A tie rod keeps a palletizing robot's load level. This bracket holds the rod's fixed pin on the turning casting.

Positions (forward, up) are from an 8 mm dowel in an upright machined face:
- M10 threads in that face at (0, ±15).
- A level machined ledge at height 82, with an upright M8 thread at 107 forward, 9.5 mm out from the face.
- Rod pin with M12 thread, square to the face, at (52, 250), true within about 0.1 mm.
- The rod pushes or pulls with up to 3.4 kN, from 25° behind upright to 80° forward, 14 mm off the bracket.
- A harness clamp needs an M8 thread at the rear edge, near height 92.

Number required: 300 a year.

The pin stands 250 mm above the dowel, so a sideways pull of 3.4 kN would wrench the two foot screws. I add an arm that reaches forward to the ledge and is screwed down there.

Foot, arm and eye lie in one plane, so the bracket is laser-cut from S235 plate. It is 19.05 mm thick: the pin's M12 thread, 15 mm long behind its undercut, engages in full, 1.25 diameters, and the M8 screw's 14 mm counterbore in the edge keeps 2.5 mm each side. Above the arm the plate is about 51 mm wide. 3.4 kN × 128 mm gives some 53 MPa there, and some 70 MPa with the sideways bending that the rod's offset adds.

The arm is 40 mm deep for its root's sake. At 80° forward the rod turns the bracket about its dowel with some 810 N m, which is 7.5 kN at the ledge screw. The arm's root, 87 mm behind that screw, is 39 mm deep over the relief and gets some 135 MPa, where S235 of this thickness yields at 225. A 26 mm arm would get some 330 MPa there, and only friction under the screws would spare it. The counterbore is 23 mm deep, so that a 30 mm screw still reaches its thread. The inner corners above and below the root have a radius of 8 mm.

The dowel places the bracket and the ledge clocks it. Only a 42 mm pad round the ledge screw bears; the rest is relieved by 1 mm, so the contact stays far from the dowel. An error of 0.04 mm at the pad moves the pin by about 0.1 mm. The pad is milled for this. The relief beside it is a laser-cut edge, which in 19 mm plate can stray by half a millimetre, so a relief of 0.2 mm might not clear the ledge; 1 mm does. A spare M5 hole sits near the eye.

The part in build123d (millimetres):

```python
"""Rod bracket. X points forward, Y up and Z out from the machined face, which is z = 0; the dowel is at (-67, 228)."""

import math
from collections import namedtuple
from build123d import *

J2_OUT, J2_UP = 170, 388
REAR_LINK = (-185, 90)
BOX_TOP = 310
PORT_Z = 243
BRACKET_SCREWS, BRACKET_DOWEL, BRACKET_STAY = [(-67, 243), (-67, 213)], (-67, 228), 40
BRACKET_T, BRACKET_FOOT, BRACKET_X, BRACKET_EYE, BRACKET_ARM = 19.05, 197, (-87, -47), 23, (61, 40)
BRACKET_EYE_AT, BRACKET_SPARE = (-13, 468), (-33, 466)
STAY_PAD, STAY_RELIEF, STAY_RAMP = 42, 1, 3  # the stay bears only on a milled pad round its screw, which clocks the bracket about its dowel
PIN_D = 12
PITCH = {3: 0.5, 4: 0.7, 5: 0.8, 6: 1, 8: 1.25, 10: 1.5, 12: 1.75}  # ISO 261, coarse
CLEAR = {3: 3.4, 4: 4.5, 5: 5.5, 6: 6.6, 8: 9, 10: 11, 12: 13.5}  # ISO 273, medium
POINT = 140
Holes = namedtuple("Holes", "name plane points d depth kind through seat cone pitch point", defaults=("drill", False, None, 0, 0, POINT))


def tan(angle):
    return math.tan(math.radians(angle))


def polar(r, angle, at=(0, 0)):
    return (at[0] + r * math.cos(math.radians(angle)), at[1] + r * math.sin(math.radians(angle)))


def above(z):
    return Plane.XY.offset(z)


def below(z):
    return Plane((0, 0, z), (1, 0, 0), (0, 0, -1))


def under(points):
    """The same places, seen from below."""
    return [(x, -y) for x, y in points]


def tap_drill(holes):
    """Pitch, core size and drilled depth of a tapped hole."""
    pitch = holes.pitch or PITCH[holes.d]
    return pitch, round(holes.d - pitch + 0.01, 1), holes.depth + 2.5 * pitch


def turned(*points):
    """A solid of revolution about Z through (radius, z); a third number rounds that corner."""
    with BuildPart() as part:
        revolve(Plane.XZ * outline(*points), Axis.Z)
    return part.part


def outline(*points):
    """A polygon through (x, y); a third number rounds that corner."""
    if sum(a[0] * b[1] - a[1] * b[0] for a, b in zip(points, points[1:] + points[:1])) < 0:
        points = points[::-1]
    with BuildSketch() as sketch:
        Polygon(*[p[:2] for p in points], align=None)
        for p in points:
            if len(p) > 2:
                fillet(sketch.vertices().sort_by_distance((*p[:2], 0))[0], p[2])
    return sketch.sketch


def cut(*shapes):
    add(list(shapes), mode=Mode.SUBTRACT)


def drill(*groups):
    """Drills, taps or reams each group of holes into the part being built."""
    for h in groups:
        r, top = h.d / 2, 4
        if h.through:
            wall = [(r, -h.depth - 1.5), (0, -h.depth - 1.5)]
        elif h.kind == "tap":
            _, core, deep = tap_drill(h)
            wall = [(r, -h.depth), (core / 2, -h.depth), (core / 2, -deep), (0, -deep - core / 2 / tan(h.point / 2))]
        elif h.kind == "ream" and h.point == POINT:
            wall = [(r, -h.depth), (r - 0.1, -h.depth), (r - 0.1, -h.depth - 1), (0, -h.depth - 1 - (r - 0.1) / tan(h.point / 2))]
        else:
            wall = [(r, -h.depth), (0, -h.depth - r / tan(h.point / 2))]
        if h.seat:
            mouth = [(h.seat[0] / 2, top), (h.seat[0] / 2, -h.seat[1]), (r, -h.seat[1])]
        elif h.cone:
            mouth = [(h.cone / 2, top), (h.cone / 2, 0), (r, r - h.cone / 2)]
        else:
            mouth = [(r, top)]
        tool = turned((0, top), *mouth, *wall)
        cut(*[h.plane.location * Pos(x, y) * tool for x, y in h.points])


ROD_FOOT = (J2_OUT + REAR_LINK[0], J2_UP + REAR_LINK[1])
BRACKET_HOLES = [
    Holes("screws", above(BRACKET_T), BRACKET_SCREWS, CLEAR[10], BRACKET_T, through=True),
    Holes("dowel", below(0), under([BRACKET_DOWEL]), 8, 11, "ream"),
    Holes("rod pin", above(BRACKET_T), [ROD_FOOT], PIN_D, BRACKET_T, "tap", True),
    Holes("stay screw", Plane((BRACKET_STAY, BOX_TOP + BRACKET_ARM[1], BRACKET_T / 2), (1, 0, 0), (0, 1, 0)), [(0, 0)], CLEAR[8], BRACKET_ARM[1], through=True, seat=(14, 23)),
    Holes("cable clamp", Plane((BRACKET_X[0] - 9, BOX_TOP + 10, BRACKET_T / 2), (0, 1, 0), (-1, 0, 0)), [(0, 0)], 8, 14, "tap"),
    Holes("spare fixing", above(BRACKET_T), [BRACKET_SPARE], 5, 10, "tap")]


def stay_underside():
    """From the leg to the tip."""
    heel = BRACKET_ARM[0] - STAY_PAD
    return [(BRACKET_X[1], BOX_TOP + STAY_RELIEF), (heel - STAY_RAMP, BOX_TOP + STAY_RELIEF), (heel, BOX_TOP), (BRACKET_ARM[0], BOX_TOP)]


def bracket_outline():
    back, front = BRACKET_X
    knee, top = BOX_TOP + BRACKET_ARM[1], polar(BRACKET_EYE, 105, BRACKET_EYE_AT)
    with BuildSketch() as sketch:
        with BuildLine():
            Polyline((back - 9, BOX_TOP + 20), (back - 9, BOX_TOP), (back, PORT_Z), (back, BRACKET_FOOT), (front, BRACKET_FOOT), *stay_underside(), (BRACKET_ARM[0], knee), (front, knee), (front, knee + 10))
            inner = polar(BRACKET_EYE, -60, BRACKET_EYE_AT)
            RadiusArc((front, knee + 10), inner, 135)
            RadiusArc(inner, top, -BRACKET_EYE)
            RadiusArc(top, (back - 9, BOX_TOP + 20), -150)
        make_face()
        fillet(sketch.vertices().sort_by_distance((BRACKET_ARM[0], knee, 0))[0], 6)
        for y in (BOX_TOP + STAY_RELIEF, knee):  # inner corners at the arm's root
            fillet(sketch.vertices().sort_by_distance((front, y, 0))[0], 8)
    return sketch.sketch


with BuildPart() as bracket:
    extrude(bracket_outline(), BRACKET_T, (0, 0, 1))
    drill(*BRACKET_HOLES)

result = bracket.part
```
